Two cables enter a motor's terminal box through a rubber block. This part presses the block into its pocket so that it seals and grips.

Datum: the front face of the box's nose, at the middle of its lower edge.

- The nose is 52.8 wide at the bottom, 51.1 at the top and 25 high.
- Four lugs stand 4 mm out of it in the corners: beyond 17.7 from the middle, and within 8 of the top or bottom. Each has an M4 thread, at ±21.5 across and 4.5 or 20.5 up.
- Between the lugs lies the rubber's flange, 1.5 thick, to be squeezed to 1.2.
- Cables: up to 12.6 across at +7.2, up to 9.6 at −8.6, both 12.5 up. They get pulled and bent.
- About 0.9 kN pushes back from the rubber.
- Coolant, 100 °C, 5,000 a year.

The plate has two jobs at two depths: stop on the lugs, and reach between them to the rubber. So it is a cross 5.6 mm thick with four corner notches, where only 2.8 is left. Seated on the 4 mm lugs, the cross stands 4 − 2.8 = 1.2 mm off the nose, whatever the fitter's torque. The notches clear the lugs by about 0.8.

That stepped shape, with both cable holes cored, comes straight from a die in A380. Only the four 4.5 mm screw holes are drilled.

The cable holes are 13.4 and 10.4 at the rubber, 0.8 over the largest cables, so little rubber can creep out. They widen outward by the draft, and their mouths are rounded 0.8 so that a bent cable does not meet a sharp edge. The outline follows the nose.

The part in build123d (millimetres):

```python
"""Outlet plate."""

import math
from build123d import *

GASKET_GAP = 1.2
CLEARANCE = {3: 3.4, 4: 4.5, 6: 6.6}
LID_H = 25
LID_EDGE = 3.3
LID_DRAFT = 2
SNOUT_HALF = 26.4
LUG_L, LUG_FROM, LUG_H, LUG_PLAY = 4, 17.7, 8, 0.5
OUTLET_T = 5.6
OUTLET_SCREWS = [(i * 21.5, LID_H / 2 + j * 8) for i in (1, -1) for j in (1, -1)]
ENTRIES = {12: 7.2, 9: -8.6}  # for the power cable, 11.6 to 12.6 across, and the feedback cable, 8.6 to 9.6; and their places
ENTRY_ROOM = 1.4
UP = (Align.CENTER, Align.CENTER, Align.MIN)


def outline(points, plane=Plane.XY):
    """A face through corners (u, v) or (u, v, radius)."""
    if sum(a[0] * b[1] - b[0] * a[1] for a, b in zip(points, points[1:] + points[:1])) < 0:
        points = points[::-1]
    with BuildSketch() as sketch:
        Polygon(*[p[:2] for p in points], align=None)
        for p in points:
            if len(p) > 2:
                fillet(sketch.vertices().sort_by_distance((p[0], p[1], 0))[0], p[2])
    return plane * sketch.sketch.face()


def both_sides(half):
    """Corners above the u axis, and their mirror image below it."""
    return half + [(p[0], -p[1], *p[2:]) for p in half[::-1]]


def four_ways(quarter):
    return both_sides(quarter + [(-p[0], *p[1:]) for p in quarter[::-1]])


def lean(depth, degrees):
    return depth * math.tan(math.radians(degrees))


def snout_corners():
    """The lid's front face: across, and up from its underside."""
    top = SNOUT_HALF - lean(LID_H, LID_DRAFT)
    return [(SNOUT_HALF, 0), (top, LID_H, LID_EDGE), (-top, LID_H, LID_EDGE), (-SNOUT_HALF, 0)]


def outlet_casting():
    """Z runs from the outer face toward the lid."""
    floor = OUTLET_T + GASKET_GAP - LUG_L
    with BuildPart() as plate:
        extrude(-outline([(x, y, *(r or [1])) for x, y, *r in snout_corners()], Plane.XY.offset(floor)), amount=floor, taper=3)
        x, y = LUG_FROM - LUG_PLAY, LID_H / 2 - LUG_H - LUG_PLAY
        cross = four_ways([(SNOUT_HALF - 0.7, y, 1), (x, y, 1), (x, LID_H / 2, 1)])
        extrude(outline(cross, Plane((0, LID_H / 2, floor))), amount=OUTLET_T - floor, taper=3)
        for size, x in ENTRIES.items():
            r = (size + ENTRY_ROOM) / 2
            with Locations((x, LID_H / 2)):
                Cone(r + lean(OUTLET_T, 3), r, OUTLET_T, align=UP, mode=Mode.SUBTRACT)
        fillet([e for mouth in plate.faces().sort_by(Axis.Z)[0].inner_wires() for e in mouth.edges()], 0.8)
    return plate.part


with BuildPart() as plate:
    add(outlet_casting())
    with Locations(*OUTLET_SCREWS):
        Hole(CLEARANCE[4] / 2)

result = plate.part
```
